- Closes the opening in a steel joint cover, over the carrier that holds the sprung contacts of a 500 V busbar joint.
- Positions are from the centre of the cover; heights are from its front face.
- The opening is 141 x 68 mm, 54 mm high at its ends, with two 8 mm wide notches that reach ±35.5 mm.
- The carrier's lid, 112 x 59.5 mm, lies 10.1 mm up. Four 3.5 mm studs rise through it at ±52, ±25 mm.
- Joint screws with 11 mm washers stand at ±79, ±34.5 mm and are turned with an 8 mm spanner.
- Steel beads at ±41.5 mm run along both sides, 14.9 mm high. End trims begin at ±87 mm.
- When the cover is pulled off, the contacts hold back through the studs: 8 blades x 2 faces x 0.2 x 30 N = 96 N.
- IP55; halogen-free; 960 °C glow wire.
- One per joint, 5,000 a year.

The part is a shallow tray, turned over: 146 x 76 mm at its foot, 11.9 mm high, with a 1.8 mm wall.

- **Foot.** The wall stands wholly on steel, outside the opening and its notches. This gives an unbroken line for a bead of sealant.
- **Ceiling.** It rests on the carrier's lid. The four studs pass through 3.7 mm holes and are hot-staked in front. The staked heads alone don't keep jets out of these holes, as IP55 asks, so a ring of sealant goes on the lid, right against each stud, before the housing is put on. It also closes the lid's own hole. The studs are staked before it sets, so that the ceiling still comes down onto the lid. On removal each pulls with 96 / 4 = 24 N, and the foot passes this to the cover.
- **Corners.** They are cut off at 27°. A square corner would leave only 0.5 mm beside each washer; now there are more than 2 mm.
- **Height.** The face lies 3 mm below the crests of the steel beads, so a flat knock meets the beads or the end trims first.

Two thin ribs cross toward the beads on each side. PC-ABS V0 is tough and shrinks evenly, which keeps the long foot flat for its sealant. Injection moulding gives sloped walls, holes and ribs in one shot. The ribs start 1 mm above the foot, to clear the bends at the beads. Below them the sloping wall alone would leave an undercut of 1 x 3 / 11.9 = 0.25 mm, which a mould that opens straight can't release. So the wall below each rib is filled out to stand plumb on the foot's outer edge.

The part in CadQuery (millimetres):

```python
"""Bridge housing.

x runs along the cover and z across it, both from its centre. The front is toward -y, and the cover's front face is at y = 0.4.
"""

import math
import cadquery as cq

DRAFT, GAP = 0.6, 0.2                   # on moulded walls; play between mouldings
ROOT_R = 0.4                            # in the inside corners of mouldings
STEP_Y = 3.2
STRAP_T = 2
COVER_T = 0.8
BEND_R = 1
COVER_Y = (STEP_Y - STRAP_T - COVER_T, STEP_Y - STRAP_T)    # the cover's front and back face
WALL = 1.8
PANEL_Y, PANEL_FOOT, PANEL_TOP = -11.5, (73, 38, 29.5), (71, 35, 28)
PANEL_CORNER, PANEL_R, PANEL_EDGE_R = 27, 3, 2
RIB_X, RIB_Z, RIB_T = 40, 40.8, 1.4
STUD_X, STUD_Z, STUD_D = 52, 25, 3.5
CEILING_Y = PANEL_Y + WALL
FAR = 200                               # for cuts that go right through


def facing(y):
    """The plane at depth y as seen from the front: x to the right, z up."""
    return cq.Workplane("XZ", origin=(0, y, 0))


def panel_outline(half_length, half_height, end_height, inset=0):
    """A rectangle with its corners cut off to clear the screws."""
    end_height -= inset * math.tan(math.radians((90 - PANEL_CORNER) / 2))
    half_length -= inset
    half_height -= inset
    run = (half_height - end_height) / math.tan(math.radians(PANEL_CORNER))
    half = [(half_length, end_height), (half_length - run, half_height), (run - half_length, half_height), (-half_length, end_height)]
    points = half + [(u, -v) for u, v in reversed(half)]
    return cq.Sketch().polygon(points + points[:1]).vertices().fillet(PANEL_R - inset)


def panel_block(foot, top, y):
    """A block between the outline foot at y[0] and the outline top at y[1]."""
    return facing(y[0]).placeSketch(foot, top.moved(cq.Location((0, 0, y[0] - y[1])))).loft(ruled=True)


housing = (
    panel_block(panel_outline(*PANEL_FOOT), panel_outline(*PANEL_TOP), (COVER_Y[0], PANEL_Y))
    .faces("<Y").edges().fillet(PANEL_EDGE_R)
)

rib_y = COVER_Y[0] - BEND_R
for x in (RIB_X, -RIB_X):
    rib = facing(rib_y).center(x, 0).rect(RIB_T, 2 * RIB_Z).extrude(rib_y - PANEL_Y, taper=DRAFT)
    fill = facing(COVER_Y[0]).center(x, 0).rect(RIB_T, 2 * PANEL_FOOT[1]).extrude(BEND_R)       # plumb, as the sloping wall would be an undercut below the rib
    housing = housing.union(rib).union(fill)

share = (CEILING_Y - COVER_Y[0]) / (PANEL_Y - COVER_Y[0])
ceiling = [foot + share * (top - foot) for foot, top in zip(PANEL_FOOT, PANEL_TOP)]
cavity = (
    panel_block(panel_outline(*PANEL_FOOT, WALL), panel_outline(*ceiling, WALL), (COVER_Y[0], CEILING_Y))
    .faces("<Y").edges().fillet(2 * ROOT_R)
)
housing = housing.cut(cavity)

studs = facing(0).rarray(2 * STUD_X, 2 * STUD_Z, 2, 2).circle((STUD_D + GAP) / 2).extrude(FAR, both=True)       # sealant round each stud closes its hole
housing = housing.cut(studs)

result = housing
```
